A motor stands upright with its shaft pointing down and carries a keyed spur pinion. This part keeps the pinion from dropping off.
- Datum: the pinion's lower face. Its bore is 35 mm, and the motor's shaft ends 52 mm up inside it.
- The shaft's end has an M8 thread, 24 deep.
- Below the pinion 46 mm are free, screw head included.
- The pinion weighs about 2.5 kg. Spur teeth give no thrust, and the key takes the torque.
- It turns at up to 2,400 rpm in grease.
- 200 a year.

The shaft stops 52 mm short of the pinion's face, so a plain washer under the screw would have nothing to clamp against. I give the part a nose 52 mm long that goes up the bore and stands on the shaft's end. The nose is 34.8 mm in diameter, which leaves 0.2 mm in the bore and keeps the part centred at speed.

A head 45 mm wide and 6 mm thick overlaps the bore by 5 mm all round and carries the pinion. One 9 mm hole runs through all 58 mm for the M8 screw.

The load is only about 25 N plus vibration, so C45 without hardening is enough. It is turned from bar and drilled.

The part in OpenSCAD (millimetres):

```openscad
// Pinion retainer. It is screwed against the end of the motor's shaft, and keeps the pinion from dropping.

$fn = 96;

CLEARANCE_M8 = 9;
SHAFT = [35, 58];    // the motor's shaft: diameter, length
J1_MOTOR_Z = 545;
PINION_Z = 435;
RETAINER = [45, 6];  // flange: diameter, thickness
RETAINER_L = J1_MOTOR_Z - SHAFT[1] - PINION_Z;
lead = 0.5;
eps = 0.01;

// A cylinder going up from z = 0, with a chamfer on its top edge and, if asked, on its bottom edge.
module turned(d, h, low = 0, high = lead) {
    r = d / 2;
    rotate_extrude()
        polygon([[0, 0], [r - low, 0], if (low > 0) [r, low],
                 [r, h - high], [r - high, h], [0, h]]);
}

difference() {
    union() {
        translate([0, 0, -RETAINER[1]])
            turned(RETAINER[0], RETAINER[1], low = lead);
        // starts inside the flange, so that the two bodies overlap
        translate([0, 0, -RETAINER[1] / 2])
            turned(SHAFT[0] - 0.2, RETAINER_L + RETAINER[1] / 2);
    }
    translate([0, 0, -RETAINER[1] - eps])
        cylinder(d = CLEARANCE_M8, h = RETAINER_L + RETAINER[1] + 2 * eps);
}
```
